Needed: the fixed core of a small brushless motor whose bell turns round the outside. It carries the stator and both bearings. Heights are from its mounting face.

- Mounting: four M2 screws from below, on a 9 mm circle.
- Bearings: 4 mm outside, 2 mm high, for a 1.5 mm shaft. Their outer faces lie at 0 and 9.9 mm. Thrust of up to 2.5 N pushes the lower one upwards.
- Stator: 5.04 mm bore, 4 mm high, with its underside at 4.2 mm. It reacts up to 33 mN m. Its windings hang 0.9 mm below it, inwards to a radius of 3.2 mm.
- Three motor leads leave sideways, close above the mounting face, midway between two screws.
- The turning bell, 14 mm across, begins 3.3 mm up.
- The motor works in the open, in dry air, and heats up.
- 40,000 a year.

Everything here is concentric, so the base is turned from 6061-T6 bar, which also leads heat from the stator into the foot. The feet are then milled and tapped.

A 5 mm tube carries the stator. A 5.8 mm collar under it sets the 4.2 mm height and stays inside the windings. Glued over 4 mm of tube, the joint sees 33 / 2.5 = 13 N on 63 mm², only 0.2 MPa.

Each end of the tube is bored to 3.99 mm for a light press on the bearing. The 3.2 mm bore between them leaves a shoulder at each seat, and the lower one takes the thrust. A 0.1 mm undercut clears each corner, so that the bearing reaches its shoulder.

The foot is 12.6 mm across and 2.2 mm thick, 1.1 mm below the bell. Four scallops between the screws leave four feet, and one of them lets the leads out.

CAD program (CadQuery, mm):

```python
"""Motor base."""

import cadquery as cq

M2 = 2
MOTOR_PCD = 9  # 11xx motor foot: four M2 on a 9 mm circle
CAP_ROOF = 10.2
BASE_D, BASE_H = 12.6, 2.2
SCALLOP_AT, SCALLOP_R = 6, 2.5
COLLAR_D, TUBE_D, TUBE_BORE = 5.8, 5, 3.2
BEARING_D = 4
BEARING_H = 2
BEARING_SEAT = BEARING_D - 0.01  # a light press
UNDERCUT, UNDERCUT_L = 0.1, 0.5  # takes the corner out of each seat, so that the bearing reaches its shoulder
SHIM_T = 0.3
TUBE_TOP = CAP_ROOF - SHIM_T
STATOR_Z = 4.2
LEAD_IN = 0.2


def turned(profile):
    """A solid of revolution about z from rows of radius and height."""
    return cq.Workplane("XZ").polyline(profile).close().revolve(360, (0, 0, 0), (0, 1, 0))


seat, c = BEARING_SEAT / 2, LEAD_IN / 2
lower_seat = [(TUBE_BORE / 2, BEARING_H), (seat + UNDERCUT, BEARING_H), (seat + UNDERCUT, BEARING_H - UNDERCUT_L / 2), (seat, BEARING_H - UNDERCUT_L), (seat, c), (seat + c, 0)]
upper_seat = [(r, TUBE_TOP - z) for r, z in reversed(lower_seat)]
base = turned([(BASE_D / 2, 0), (BASE_D / 2, BASE_H), (COLLAR_D / 2, BASE_H), (COLLAR_D / 2, STATOR_Z), (TUBE_D / 2, STATOR_Z),
               (TUBE_D / 2, TUBE_TOP - c), (TUBE_D / 2 - c, TUBE_TOP), *upper_seat, *lower_seat])

# between the four feet; one lets the leads out
scallops = cq.Workplane("XY").polarArray(SCALLOP_AT, 0, 360, 4).circle(SCALLOP_R).extrude(BASE_H)
motor_holes = cq.Workplane("XY").polarArray(MOTOR_PCD / 2, 45, 360, 4).circle(M2 / 2).extrude(BASE_H)

result = base.cut(scallops).cut(motor_holes)
```
